The rear panel of a 200,000-a-year server power supply holds its fan, mains inlet and handle. Datum, in mm: y right and z up from the middle of the case's underside, x forward from the panel's outer face.

- Case: floor top z 0.8, lid underside z 38.2, right wall's inside y 42.2. M3 screws enter 4.4 forward: through floor and lid at y −38.3 and −6.2, through the right wall at z 7.5 and 30.
- Fan: 40 square, centre (18.5, 20.2), 4 mm screws on a 32 square, hub 23, struts on the diagonals. Floor and lid are open around it. Fingers must stay out.
- Snap-in inlet: cut-out 20 wide, 27.5 high, centre (−23.5, 19.5).
- Handle: 2.9 screws at y −7, z 7 and 32; a 3 mm lamp midway. Pull 150 N.
- A latch leaf 10.6 high, centred on z 19.5, passes at the left. Its inner face rests at y −41.5 and must be stopped at −36.7.

Everything here is holes and flanges in one sheet, so it is galvanised steel DX51D, 0.8 thick, from a progressive die. That is also the thickness a snap-in inlet grips.

Flanges 8 mm long turn forward along floor, lid and right wall. Drawn collars give each screw 1.8 mm of thread. Two of these screws sit at y −6.2, almost in line with the handle at −7, so its pull has a short way into the case.

Around the fan the sheet is a full 40 mm square, as floor and lid are open there. The guard's 20 mm disc lies over the fan's hub and its 1.8 mm spokes over the struts, so the metal blocks little air. The openings are 8.4 to 10 mm across, too narrow for a 12 mm test finger to pass.

A notch 12 high, open to the left edge, passes the leaf with 0.7 above and below. Its end at y −36.7 is the stop.

The model, in FreeCAD:

```python
"""Rear panel. Here x runs rearward from the case's front, so the panel's outer face is at x = LENGTH; y and z are the brief's."""

import math
import FreeCAD as App
import Part
from FreeCAD import Vector

LENGTH, WIDTH, HEIGHT = 196, 86, 39
T, BEND_R = 0.8, 0.8  # galvanised sheet and its inside radius
MID = HEIGHT / 2
SIDE = WIDTH / 2
INNER = SIDE - T
FLAT = INNER - T - BEND_R  # where the bend to the right wall begins
THREAD, COLLAR_H = 3, 1  # M3 in drawn collars, 3.6 turns or 0.6 diameters; the case screws carry a locking patch
REAR_SCREW_X = 191.6
PANEL_SCREWS_Z = [7.5, 30]
PANEL_SCREWS_Y = [-38.3, -6.2]
FAN_Y = 18.5
FAN_Z = 20.2
FAN_S = 40
FAN_PITCH = 32
FAN_CLEAR = 4.3
GUARD_D, GUARD_FLATS, GUARD_HUB, GUARD_SPOKE, GUARD_R = 40, 36.8, 20, 1.8, 2.5
INLET_Y = -23.5
INLET_CUT = (20, 27.5)
LEAF_T = 0.7
LEAF_Y = -INNER + LEAF_T / 2
LEAF_ROOT = 150
NECK_W = 10.6
LATCH_SWING = 6
LATCH_STOP_Y = LEAF_Y + LEAF_T / 2 + (LENGTH - LEAF_ROOT) * math.tan(math.radians(LATCH_SWING))
HANDLE_Y = -7
HANDLE_SCREWS = 12.5
CLEAR_D = 3.2

FAN_HOLES = [(FAN_Y + a * FAN_PITCH / 2, FAN_Z + b * FAN_PITCH / 2) for a in (-1, 1) for b in (-1, 1)]
HANDLE_HOLES = [(HANDLE_Y, MID + side * HANDLE_SCREWS) for side in (-1, 1)]


def plate(y, z, width, height):
    """A rectangle of the panel's sheet, centred on y and z."""
    return Part.makeBox(T, width, height, Vector(LENGTH - T, y - width / 2, z - height / 2))


def hole(y, z, diameter):
    """A round hole's cutter through the panel's sheet."""
    return Part.makeCylinder(diameter / 2, T, Vector(LENGTH - T, y, z), Vector(1, 0, 0))


def rounded(solid, radius):
    """Fillet the edges that run through the sheet."""
    return solid.makeFillet(radius, [e for e in solid.Edges if e.BoundBox.XLength > T / 2])


def bent(origin, across, outer, inward):
    """Section of a flange and its bend, from the height of its outer face and the direction inwards."""
    def point(px, py):
        return origin + Vector(px, 0, 0) + Vector(across.x * py, across.y * py, across.z * py)

    bend = T + BEND_R
    x, y = LENGTH - bend, outer + inward * bend  # centre of the bend
    k = math.sqrt(0.5)
    a = point(LENGTH - FLANGE_L, outer)
    b = point(x, outer)
    c = point(LENGTH, y)
    d = point(LENGTH - T, y)
    e = point(x, outer + inward * T)
    f = point(LENGTH - FLANGE_L, outer + inward * T)
    return Part.Face(Part.Wire([
        Part.LineSegment(a, b).toShape(),
        Part.Arc(b, point(x + k * bend, y - inward * k * bend), c).toShape(),
        Part.LineSegment(c, d).toShape(),
        Part.Arc(d, point(x + k * BEND_R, y - inward * k * BEND_R), e).toShape(),
        Part.LineSegment(e, f).toShape(),
        Part.LineSegment(f, a).toShape(),
    ]))


FLANGE_L, FLANGE_Y, FLANGE_Z = 8, (-INNER + LEAF_T + 0.3, FAN_Y - FAN_S / 2 - 1.3), (2.8, 36)  # the panel's flanges
LATCH_WINDOW = NECK_W + 1.4


def guard_opening():
    """One of the four openings between the spokes of the fan guard."""
    def polar(radius, angle):
        return Vector(LENGTH, FAN_Y + radius * math.cos(angle), FAN_Z + radius * math.sin(angle))

    hub, rim = GUARD_HUB / 2, GUARD_D / 2
    hub_end = math.pi / 4 - math.asin(GUARD_SPOKE / 2 / hub)
    rim_end = math.pi / 4 - math.asin(GUARD_SPOKE / 2 / rim)
    flat_end = math.acos(GUARD_FLATS / 2 / rim)
    between = (rim_end + flat_end) / 2
    outline = Part.Wire([
        Part.LineSegment(polar(hub, -hub_end), polar(rim, -rim_end)).toShape(),
        Part.Arc(polar(rim, -rim_end), polar(rim, -between), polar(rim, -flat_end)).toShape(),
        Part.LineSegment(polar(rim, -flat_end), polar(rim, flat_end)).toShape(),
        Part.Arc(polar(rim, flat_end), polar(rim, between), polar(rim, rim_end)).toShape(),
        Part.LineSegment(polar(rim, rim_end), polar(hub, hub_end)).toShape(),
        Part.Arc(polar(hub, hub_end), polar(hub, 0), polar(hub, -hub_end)).toShape(),
    ])
    return rounded(Part.Face(outline).extrude(Vector(-T, 0, 0)), GUARD_R)


def panel_face():
    """The flat of the rear panel between its bends."""
    width = FLANGE_Y[1] - FLANGE_Y[0] + 2
    face = plate(FLANGE_Y[0] + width / 2, MID, width, HEIGHT - 2 * (2 * T + BEND_R))
    face = face.fuse(plate(FLAT - FAN_S / 4, sum(FLANGE_Z) / 2, FAN_S / 2, FLANGE_Z[1] - FLANGE_Z[0]))
    face = face.fuse(rounded(plate(FAN_Y, FAN_Z, FAN_S, FAN_S), 0.8)).removeSplitter()
    opening = guard_opening()
    for angle in (0, 90, 180, 270):
        face = face.cut(opening.rotated(Vector(LENGTH, FAN_Y, FAN_Z), Vector(1, 0, 0), angle))
    face = face.cut(rounded(plate(INLET_Y, MID, *INLET_CUT), 1))
    face = face.cut(plate(LATCH_STOP_Y - FLANGE_L / 2, MID, FLANGE_L, LATCH_WINDOW))
    for y, z in FAN_HOLES:
        face = face.cut(hole(y, z, FAN_CLEAR))
    for y, z in HANDLE_HOLES + [(HANDLE_Y, MID)]:
        face = face.cut(hole(y, z, CLEAR_D))
    return face


panel = panel_face()
for outer, inward in ((T, 1), (HEIGHT - T, -1)):
    flange = bent(Vector(0, FLANGE_Y[0], 0), Vector(0, 0, 1), outer, inward)
    panel = panel.fuse(flange.extrude(Vector(0, FLANGE_Y[1] - FLANGE_Y[0], 0)))
flange = bent(Vector(0, 0, FLANGE_Z[0]), Vector(0, 1, 0), INNER, -1)
panel = panel.fuse(flange.extrude(Vector(0, 0, FLANGE_Z[1] - FLANGE_Z[0])))
panel = panel.removeSplitter()

collar = T + COLLAR_H
screws = [(Vector(REAR_SCREW_X, INNER, z), Vector(0, -1, 0)) for z in PANEL_SCREWS_Z]
screws += [(Vector(REAR_SCREW_X, y, HEIGHT - T), Vector(0, 0, -1)) for y in PANEL_SCREWS_Y]
screws += [(Vector(REAR_SCREW_X, y, T), Vector(0, 0, 1)) for y in PANEL_SCREWS_Y]
for position, inward in screws:
    panel = panel.fuse(Part.makeCylinder((THREAD + T) / 2, collar, position, inward))
    panel = panel.cut(Part.makeCylinder(THREAD / 2, collar, position, inward))

result = panel.removeSplitter()
Part.show(result)
```
